This plate closes the back of a lifter's equipment bay and ties its side walls to the mast. Measured from the floor's top face and the centreline, the side walls' inner faces are at 297 mm. The hood's inside is 593 mm up, with a 45 mm chamfer that starts 257 mm out. The mast's spine passes through the middle, 110 mm wide, and its sloping top edge is 346 mm up at this plate. Seven 12 mm hoses pass on the right and a bundle of cables and tubes on the left, all between 88 and 241 mm out and 452 to 507 mm up. The plate also carries two vacuum switches and a mains inlet, with 22 mm necks and heads up to 44 mm across, all in reach from behind, and an M6 earth screw on its inner face, which earths the 230 V inlet and needs bare metal under it. Outdoor use; 150 a year.

One laser-cut piece of 8 mm S355 does the closing, the tying and the mounting, and it is welded in along the floor, side walls and spine. Its top follows the hood 2 mm below it. The slot for the spine is 110.3 mm wide and arches 20 mm above the spine's top edge, with rounded corners, so that the welds up both sides do not end in a notch. Two windows of 170 x 70 mm, centred 165 mm out and 480 mm up, clear all the lines; their 25 mm corners suit an edge strip. The three 22.5 mm panel holes sit in a row 548 mm up, above the windows, with the switches 80 mm apart so that their heads clear each other. The earth hole is tapped M6 in the same row, after welding. Its thread and the inner face under the screw's washer are kept free of paint.

CAD program (FreeCAD, mm):

```python
"""Rear plate, seen from inside the bay; its outer face is at z = 0. Heights run from the ground, 140 mm below the floor's top face."""

import math
import FreeCAD as App
import Part
from FreeCAD import Vector

WELD_GAP = 0.3  # of the slot over the spine's width
FLOOR_Z, FLOOR_T = 130, 10
DECK = FLOOR_Z + FLOOR_T
REAR_Y = 1440
REAR_T = 8
SIDE_X = 297
MAST_X = 43
MAST_T = 12
MAST_TOP_R = 100
MAST_OUT = MAST_X + MAST_T
PIVOT = (1720, 1250)
SPINE_TOP = 310
MAST_FOOT_Y = 1445
HAUNCH_Y, HAUNCH_Z = 1335, 580  # the spine sweeps up into the mast
SLOT_RELIEF = 20  # the rear plate arches over the haunch, so that its welds end in no notch
REAR_WINDOW = (165, 620, 170, 70)  # x, z, width, height
VACUUM_SWITCHES, MAINS_INLET, EARTH = [(-120, 688), (-200, 688)], (200, 688), (110, 688)
HOOD_X = 257
HOOD_BEVEL = 45
HOOD_TOP = 733
PANEL_HOLE = 22.5  # IEC 60947-5-1 panel hole
HANDS = (1, -1)
MAST_FRONT = ((MAST_FOOT_Y, 300), (PIVOT[0] - MAST_TOP_R, PIVOT[1]))  # foot and top of the mast's straight edges
HAUNCH = [(MAST_FOOT_Y + (HAUNCH_Z - MAST_FRONT[0][1]) * (MAST_FRONT[1][0] - MAST_FOOT_Y) / (PIVOT[1] - MAST_FRONT[0][1]), HAUNCH_Z), (HAUNCH_Y, SPINE_TOP)]


def upright(shape):
    """The edges of a plate that run through its thickness."""
    return [e for e in shape.Edges if e.BoundBox.ZLength > REAR_T / 2]


def holes(d, *spots):
    """Cutters for round holes."""
    return [Part.makeCylinder(d / 2, REAR_T + 2, Vector(x, y, -1)) for x, y in spots]


def window(spot, w, h, r):
    box = Part.makeBox(w, h, REAR_T + 2, Vector(spot[0] - w / 2, spot[1] - h / 2, -1))
    return box.makeFillet(r, upright(box))


(x, z, w, h), ((top_y, top_z), (low_y, low_z)) = REAR_WINDOW, HAUNCH
slot = math.ceil(low_z + (REAR_Y - low_y) * (top_z - low_z) / (top_y - low_y))
half = [(MAST_OUT + WELD_GAP / 2, slot + SLOT_RELIEF), (MAST_OUT + WELD_GAP / 2, DECK), (SIDE_X, DECK), (SIDE_X, HOOD_TOP - HOOD_BEVEL + 2), (HOOD_X - 1, HOOD_TOP - 2)]
corners = [Vector(px, py, 0) for px, py in half + [(-px, py) for px, py in reversed(half)]]
plate = Part.Face(Part.makePolygon(corners + corners[:1])).extrude(Vector(0, 0, REAR_T))
slot_corners = [e for e in upright(plate) if abs(e.CenterOfMass.y - slot - SLOT_RELIEF) < 0.01]
plate = plate.makeFillet(SLOT_RELIEF / 2, slot_corners)

cutters = [window((hand * x, z), w, h, 25) for hand in HANDS]
cutters += holes(PANEL_HOLE, *VACUUM_SWITCHES, MAINS_INLET)
cutters += holes(6, EARTH)

result = plate.cut(cutters)
Part.show(result)
```
